This panel closes the tail of a powered stilt's foot unit, carries its controls and holds deck, walls and floor together; the heel may put 1,000 N on its top edge. Measured from the wheel axle's middle (x aft, y right, z up), its outer face is at x 182, the battery ends at x 169, the walls' inner faces are at y -73 and 73, the floor's top is at z 12 and the deck's underside at z 91, and screws enter at x 177: M3 from each side at z 19, 41, 63 and 85, M4 from above at y -26 and 26, M3 from below at y -36 and 36. At z 60 it takes a charge socket (10.2 hole, y -44), a lamp (8.2, y -18), a stop button (19.2, y 8) and a rocker switch (20, y 44) that snaps behind a 2 mm panel, stands 5 proud of it and mustn't be knocked; 10 plates are needed a year.

Screws come into all four edges, and the controls want a thin panel. So I mill a 10 mm plate of 6061-T6 and pocket it 8 deep from inside, which leaves a 2 mm web inside a solid frame. The frame is 11 wide at the sides and bottom, where the M3 holes go 8.5 deep, and 14 at the top, where the M4 holes go 11.1 deep. An M4 thread in the 10 mm edge has 3 mm of metal on each side.

The rocker switch sits in a round well, 27 across and 8 deep, cut from outside. Its rocker then ends about 3 mm inside the plate's face, where a foot or the other unit can't knock it. The corner round this well stays solid inside. The pocket's corners have a radius of 7, so a stout cutter clears them. The plate is 0.25 mm short of each wall, so it slides in between them.

The part in build123d (millimetres):

```python
"""Rear plate."""

from build123d import *

SIDES = (-1, 1)
AFT = (1, 0, 0)
DOWN = (0, 0, -1)
PITCH = {3: 0.5, 4: 0.7, 5: 0.8, 6: 1.0, 10: 1.5}  # ISO metric coarse
TAIL_X = 182
BOX_W = 150
DECK_Z = 95
DECK_T = 4
SKIRT_T = 2
SKIRT_Z = 10
CEILING, WALL_Y = DECK_Z - DECK_T, BOX_W / 2 - SKIRT_T
TAIL_SCREW_Z, TAIL_SCREW_PITCH = 19, 22
DECK_SCREW_X = (-55, -11, 33)
CARRIER_Y = 21
CARRIER_T = 10
BULKHEAD_X = 90
BULKHEAD_T = 6
REAR_T, REAR_WEB, REAR_RIM, REAR_TOP_RIM, REAR_POCKET_R = 10, 2, 11, 14, 7
FLOOR_T = 2
FLOOR_SCREW_Y = 36
FLOOR_TOP, INNER_W = SKIRT_Z + FLOOR_T, 2 * WALL_Y - 0.5
PANEL_Z = 60
STOP_BUTTON_AT = (8, PANEL_Z)
STOP_BUTTON_HOLE = 19.2
SWITCH_AT = (44, PANEL_Z)
SWITCH_HOLE = 20
SWITCH_WELL, SWITCH_SUNK = 27, REAR_T - REAR_WEB  # the rocker ends 3 inside the tail's face
JACK_AT = (-44, PANEL_Z)
JACK_HOLE = 10.2
LAMP_AT = (-18, PANEL_Z)
LAMP_HOLE = 8.2


def at(point, way, x_dir=None):
    """A place whose z points the given way: out of the work, for a screw."""
    return Location(Plane(origin=point, x_dir=x_dir, z_dir=way))


TAIL_MID = TAIL_X - REAR_T / 2
CARRIER_MID = CARRIER_Y + CARRIER_T / 2
TAIL_SCREWS = [at((TAIL_MID, s * BOX_W / 2, TAIL_SCREW_Z + k * TAIL_SCREW_PITCH), (0, s, 0)) for s in SIDES for k in range(4)]
DECK_SCREWS = [Pos(x, s * CARRIER_MID, DECK_Z) for s in SIDES for x in (*DECK_SCREW_X, TAIL_MID)]
FLOOR_SCREWS = [at((x, s * FLOOR_SCREW_Y, SKIRT_Z), DOWN) for x in (BULKHEAD_X + BULKHEAD_T / 2, TAIL_MID) for s in SIDES]


def holes(places, d, depth, start=0):
    """Plain holes that begin start below each place."""
    with Locations(*[place * Pos(0, 0, -start - depth / 2) for place in places]):
        Cylinder(d / 2, depth, mode=Mode.SUBTRACT)


def tapped(places, d, depth, start=0):
    """Blind threads, drilled three pitches deeper than they are tapped."""
    holes(places, d, depth, start)
    holes(places, d - PITCH[d], depth + 3 * PITCH[d], start)


with BuildPart() as plate:
    with Locations((TAIL_X, 0, FLOOR_TOP)):
        Box(REAR_T, INNER_W, CEILING - FLOOR_TOP, align=(Align.MAX, Align.CENTER, Align.MIN))
    with BuildSketch(Plane.YZ.offset(TAIL_X - REAR_T)) as pocket:
        with Locations((0, FLOOR_TOP + REAR_RIM)):
            Rectangle(INNER_W - 2 * REAR_RIM, CEILING - FLOOR_TOP - REAR_RIM - REAR_TOP_RIM, align=(Align.CENTER, Align.MIN))
        with Locations(tuple(v - SWITCH_WELL / 2 - REAR_WEB for v in SWITCH_AT)):  # this corner stays solid round the main switch's well
            Rectangle(INNER_W, CEILING, align=(Align.MIN, Align.MIN), mode=Mode.SUBTRACT)
        fillet(pocket.vertices(), REAR_POCKET_R)
    extrude(amount=REAR_T - REAR_WEB, mode=Mode.SUBTRACT)
    holes([at((TAIL_X, *SWITCH_AT), AFT)], SWITCH_WELL, SWITCH_SUNK)
    for place, d in ((STOP_BUTTON_AT, STOP_BUTTON_HOLE), (SWITCH_AT, SWITCH_HOLE), (JACK_AT, JACK_HOLE), (LAMP_AT, LAMP_HOLE)):
        holes([at((TAIL_X, *place), AFT)], d, REAR_T)
    tapped(TAIL_SCREWS, 3, 7, (BOX_W - INNER_W) / 2)
    tapped(DECK_SCREWS[3::4], 4, 9, DECK_T)
    tapped(FLOOR_SCREWS[2:], 3, 7, FLOOR_T)

result = plate.part
```
